- Closes either end of a raised tray lane, anchors the belt's tensioning screw at one end, and stops a runaway train.
- Datum: lane centre line y = 0, deck z = 0, lane's end face x = 0.
- The lane is 135 mm wide and 40 mm deep below the deck, with a hollow rail above it, 56 mm wide and 24 mm high. Its channel's walls are 123.6 mm apart inside and bear on the plate.
- M6 tensioning screw at y = −20.8, z = −16. It pulls the plate against the lane with up to 430 N.
- Rubber buffer on an M6 stud at y = 0, z = 44. A 6 kg train may hit it at 1 m/s; the buffer gives about 10 mm.
- A plywood shelf at z = −40 runs 64 mm past the lane's end and takes 3.5 mm screws.
- Wet wiping. 400 a year, both ends alike.

One angle of 4 mm stainless sheet, laser-cut and bent once, does all three jobs and resists wiping. The upright fills the lane's 135 mm width below the deck, then narrows to the rail's 56 mm and rises to 58 mm for the buffer.

The blow sets the thickness. The train brings ½ × 6 × 1² = 3 J; over 10 mm that peaks near 600 N. At the deck, where the plate is narrowest, 600 × 44 / (56 × 4²/6) = 177 MPa, below about 205 MPa proof.

The belt's pull presses the plate onto the channel. Taken as a 40 mm high beam between the walls, it sees about 130 MPa.

The 60 mm foot points away from the lane, so a blow presses its far edge down. Four screws at 18 mm then hold 600 × 84/42 = 1,200 N, 300 N each. At the end without a tensioner, its hole needs a plug.

The part in build123d (millimetres):

```python
"""End plate. Closes the lane, takes the belt's pull and carries the buffer for a train that has broken away."""

import math
from build123d import *

LANE_H = 40
LANE_HALF = 67.5
RAIL_HALF = 28
END_T, END_FOOT, END_TOP, END_BUFFER_Z, END_SCREW_X, END_SCREWS_Y = 4, 60, 58, 44, 18, (-48, -16, 16, 48)  # end plates
END_SECTION = [(END_T / 2, END_TOP), (END_T / 2, END_T / 2 - LANE_H), (END_FOOT, END_T / 2 - LANE_H)]
PITCH = 5
TEETH = 40
BELT_Y = 11
BELT_Z = -16
PITCH_R = PITCH * TEETH / (2 * math.pi)
PULLEY_Y = BELT_Y - PITCH_R
UP = (Align.CENTER, Align.CENTER, Align.MIN)
CLEAR = 4
M6_HOLE = 6.6


def folded(points, thickness, plane):
    """The section of a bent sheet about its middle line; the inside radius is one thickness."""
    with BuildSketch() as section:
        with BuildLine():
            FilletPolyline(*points, radius=1.5 * thickness)
        trace(line_width=thickness)
    return plane * section.sketch


with BuildPart() as plate:
    extrude(folded(END_SECTION, END_T, Plane.XZ), amount=LANE_HALF, both=True)
    with BuildSketch(Plane.YZ) as face:
        Rectangle(2 * LANE_HALF, LANE_H, align=(Align.CENTER, Align.MAX))
        Rectangle(2 * RAIL_HALF, END_TOP, align=(Align.CENTER, Align.MIN))
        fillet([v for v in face.vertices() if v.Y > -1], 4)
        with Locations((0, END_BUFFER_Z), (PULLEY_Y, BELT_Z)):
            Circle(M6_HOLE / 2, mode=Mode.SUBTRACT)
    extrude(amount=END_FOOT, mode=Mode.INTERSECT)
    with Locations(*[(END_SCREW_X, y, -LANE_H) for y in END_SCREWS_Y]):
        Cylinder(CLEAR / 2, END_T, align=UP, mode=Mode.SUBTRACT)

result = plate.part
```
